The side-tilt cylinder stands inside the lift carriage, its foot pin held between two of these cross-beams. Make 40 a year.

Datum: the pin axis. The pin is 25 mm and the cylinder's eye 59 wide, in a 60 mm gap between the beams. The carriage's two cheeks, 20 mm thick, have inner faces 97.5 mm to one side of the pin and 137.5 to the other.

Above, the cylinder's 80 mm barrel is wider than the gap. It begins 50 mm from the pin and leans 18 degrees, so beside the eye it comes down to 39 mm above the axis. Below, hoses lie 46 mm under the axis when the lift is down.

The cylinder pushes 62 kN, or 69 at relief pressure, and pulls up to 52. Two beams share it.

Each beam takes 35 kN near the middle of a 235 mm span, in a slot of height between barrel and hoses. I use that height: 32 mm above the pin and 35 below, which leaves 7 and 11 mm clear.

It is a plain rectangle of 12 mm S355, 235 × 67, with the pin's hole 20 mm off the middle. Taken as simply supported, the bending is 35 × 97.5 × 137.5 / 235 = 2.0 kN·m. With the 25 mm hole removed, about 8,500 mm³ of modulus remains, so the stress is near 235 MPa at relief pressure. The ends are welded to the cheeks, which lowers it.

The pin bears on 25 × 11 mm, between the chamfers, with 127 MPa. The hole is reamed through both beams after welding, and its mouths are chamfered by 0.5 mm.

CAD program (build123d, mm):

```python
"""Roll beam. x runs across the carriage from its middle, y up; the pin's axis is at (20, 592)."""

import math
from build123d import *

PLATE = 12
CHEEK = 20
CHANNEL_H = 40
SIDE_TRACK_T = 4
COLUMN_H = CHANNEL_H + SIDE_TRACK_T
ROLLER_GAP = 8.5
LEAD_IN = 0.5
PIN = 20
BIG_PIN = 25
COLUMN_Y = 190
LIFT_CHEEK_Y = COLUMN_Y - COLUMN_H - ROLLER_GAP - CHEEK
LIFT_ARCH = 557
ROLL_FOOT = (20, 592)
CUT = Mode.SUBTRACT


def outline(*corners, mode=Mode.ADD):
    """A polygon in the open sketch; a third number rounds that corner."""
    face = Face(Wire.make_polygon([c[:2] for c in corners]))
    for x, y, *radius in corners:
        if radius:
            face = face.fillet_2d(radius[0], [min(face.vertices(), key=lambda v: math.hypot(v.X - x, v.Y - y))])
    add(face, mode=mode)


def discs(points, d, mode=Mode.ADD):
    with Locations(*points):
        Circle(d / 2, mode=mode)


def holes(points, d):
    discs(points, d, CUT)


def window(at, w, h, r):
    with Locations(at):
        RectangleRounded(w, h, r, mode=CUT)


def lead_in(part, *diameters, size=LEAD_IN):
    """Chamfers both mouths of the holes that take a pin or a bush."""
    mouths = [e for e in part.edges().filter_by(GeomType.CIRCLE) if e.is_closed and any(abs(2 * e.radius - d) < 1e-6 for d in diameters)]
    if mouths:
        chamfer(mouths, size)


def plate(thickness, corners, *hole_sets, windows=(), fits=(PIN, BIG_PIN)):
    """A flat piece from its outline, sets of (points, diameter), and windows (place, width, height, radius)."""
    with BuildPart() as flat:
        with BuildSketch():
            outline(*corners)
            for points, d in hole_sets:
                holes(points, d)
            for opening in windows:
                window(*opening)
        extrude(amount=thickness)
        lead_in(flat, *fits)
    return flat.part


def rectangle(x0, x1, y0, y1, *radius):
    return [(x0, y0, *radius), (x1, y0, *radius), (x1, y1, *radius), (x0, y1, *radius)]


result = plate(PLATE, rectangle(-LIFT_CHEEK_Y, LIFT_CHEEK_Y, LIFT_ARCH, ROLL_FOOT[1] + 32), ([ROLL_FOOT], BIG_PIN))
```
